Please design the bracket that swings one leg of a walking robot about its hip servo. Datum: the hip axis at the underside of the servo's ears, z up, x outward.

The 4.8 mm spline ends at z = 13.8. Its 1.5 mm thick horn lies on your part at z = 14; its 7.2 mm hub reaches down to 11.1, and a 1.7 x 6 mm screw goes through it at x = 7.5. A cup closes the servo at z = -20.2 and carries a fixed sleeve, 4.76 mm across, down to -24.96. Outward, servo and cup reach 15.5 mm from the axis, and the servo's flat lead, 1.2 mm thick, turns aside between them and your part. The servo's gear cover, 11.6 mm across, rises to z = 10.8; outward of it the base plate and its screw reach z = 7.3. A 2 mm pin at x = 8.5 enters the cup from below to mark zero.

The leg bolts on at x = 21 with two 2.84 mm screws at z = ±4, in a recess 11.2 mm wide and 1 mm deep. The bracket goes on sideways, before the horn and the sleeve are fitted. Stall torque is 0.18 N m; the foot gives 2 N, 79 mm out. 180 a year.

The foot tips the bracket with 2 N x 79 mm = 158 N mm. A U that holds the servo at both ends splits this into about 4.4 N at supports 36 mm apart. It is printed in PLA on its web, arms up, so it needs no support; the fitted holes are then drilled and reamed in one jig.

Torque enters through the horn. The hub sits in a 7.23 mm hole and the screw is 7.5 mm away, so the couple is 24 N at stall. A 2.2 mm rib under the 2.5 mm arm gives the screw its full grip. The arm, 11 mm wide, sees 180 / (2.5 x 11² / 6) = 3.6 MPa.

The lower arm is 3 mm thick and turns on the sleeve in a 5 mm bore. To pass the spline sideways, the upper arm has a groove 1.3 mm deep. Lifted 1.25 mm, the yoke clears spline and cup by 0.25 mm each. A 2.05 mm hole takes the zero pin.

The model, in CadQuery:

```python
"""Hip yoke."""

import cadquery as cq

COLLAR_D = 11.6
HORN_HUB = 7.2
HORN_SEAT = 14
HORN_SCREW_AT = 7.5  # far enough out for the rib round it to clear the gear cover
SCREW_HOLE = 3.2
SLEEVE_SEAT = 5  # reamed: 0.24 of play, and 0.07 on the largest sleeve swollen by 1.5 % in damp air
ARM_PILOT = 1.35
EDGE_BREAK = 0.3
SEAT_PLAY = 0.3  # between the rib and the servo's gear cover
ARM_W, ARM_T, AXLE_ARM_T, WEB_T = 11, 2.5, 3, 3
HUB_R, HUB_HOLE = 7, HORN_HUB + 0.03  # reamed: the horn's hub and the arm screw carry the torque as a couple, without play
RIB_W, RIB_H = 4.5, 2.2  # under the horn arm; takes the whole arm screw
SPLINE_WAY_W, SPLINE_WAY_H = 5.4, 1.3  # groove in the horn arm through which the spline slides in
HORN_ARM_IN = HORN_SEAT - ARM_T
AXLE_ARM_IN = -21.7
AXLE_ARM_OUT = AXLE_ARM_IN - AXLE_ARM_T
CORNER = 3.5
GUSSET = 2
HIP_REACH = 21  # hip axis to the face where the leg bolts on
BOLT_PITCH = 8
ZERO_AT = 8.5
ZERO_HOLE = 2.05


def u_bracket(reach, extra=0):
    """The U before its bolt and pin holes: horn arm, web at +x (thicker outward by extra), and axle arm."""
    inner, back, corner = reach - WEB_T, reach + extra, CORNER + extra
    bracket = (
        cq.Workplane("XZ")
        .polyline([
            (0, AXLE_ARM_OUT), (back - corner, AXLE_ARM_OUT), (back, AXLE_ARM_OUT + corner), (back, HORN_SEAT - corner), (back - corner, HORN_SEAT), (0, HORN_SEAT),
            (0, HORN_ARM_IN), (inner - GUSSET, HORN_ARM_IN), (inner, HORN_ARM_IN - GUSSET), (inner, AXLE_ARM_IN + GUSSET), (inner - GUSSET, AXLE_ARM_IN), (0, AXLE_ARM_IN),
        ])
        .close()
        .extrude(ARM_W / 2, both=True)
    )
    horn_plane = cq.Workplane("XY", origin=(0, 0, HORN_ARM_IN))
    hub = (
        horn_plane.circle(HUB_R).extrude(ARM_T)
        .union(horn_plane.box(inner - GUSSET, ARM_W, ARM_T, centered=(False, True, False)))
        .edges("|Z")
        .edges(cq.selectors.BoxSelector((1, -HUB_R, HORN_ARM_IN), (HUB_R - 1, HUB_R, HORN_SEAT)))
        .fillet(6)
    )
    axle_end = cq.Workplane("XY", origin=(0, 0, AXLE_ARM_OUT)).circle(ARM_W / 2).extrude(AXLE_ARM_T)
    rib = (
        cq.Workplane("XY", origin=(0, 0, HORN_ARM_IN - RIB_H))
        .box(inner, RIB_W, RIB_H, centered=(False, True, False))
        .cut(horn_plane.circle(COLLAR_D / 2 + SEAT_PLAY).extrude(-RIB_H))
    )
    spline_way = (
        cq.Workplane("XY", origin=(-HUB_R, 0, HORN_ARM_IN))
        .box(HUB_R, SPLINE_WAY_W, SPLINE_WAY_H, centered=(False, True, False))
    )
    return (
        bracket.union(hub).union(axle_end).union(rib).cut(spline_way)
        .faces(">Z").workplane(origin=(0, 0, 0))
        .pushPoints([(0, 0)])
        .cskHole(HUB_HOLE, HUB_HOLE + 2 * EDGE_BREAK, 90, depth=ARM_T)
        .faces(">Z").workplane(origin=(0, 0, 0))
        .pushPoints([(HORN_SCREW_AT, 0)])
        .hole(ARM_PILOT, ARM_T + RIB_H)
        .faces("<Z").workplane(origin=(0, 0, 0))
        .pushPoints([(0, 0)])
        .cskHole(SLEEVE_SEAT, SLEEVE_SEAT + 2 * EDGE_BREAK, 90, depth=AXLE_ARM_T)
    )


yoke = (
    u_bracket(HIP_REACH)
    .faces(">X").workplane(origin=(0, 0, 0))
    .pushPoints([(0, -BOLT_PITCH / 2), (0, BOLT_PITCH / 2)])
    .hole(SCREW_HOLE, WEB_T)
    .faces("<Z").workplane(origin=(0, 0, 0))
    .pushPoints([(ZERO_AT, 0)])
    .cskHole(ZERO_HOLE, ZERO_HOLE + 2 * EDGE_BREAK, 90, depth=AXLE_ARM_T)
)

result = yoke
```
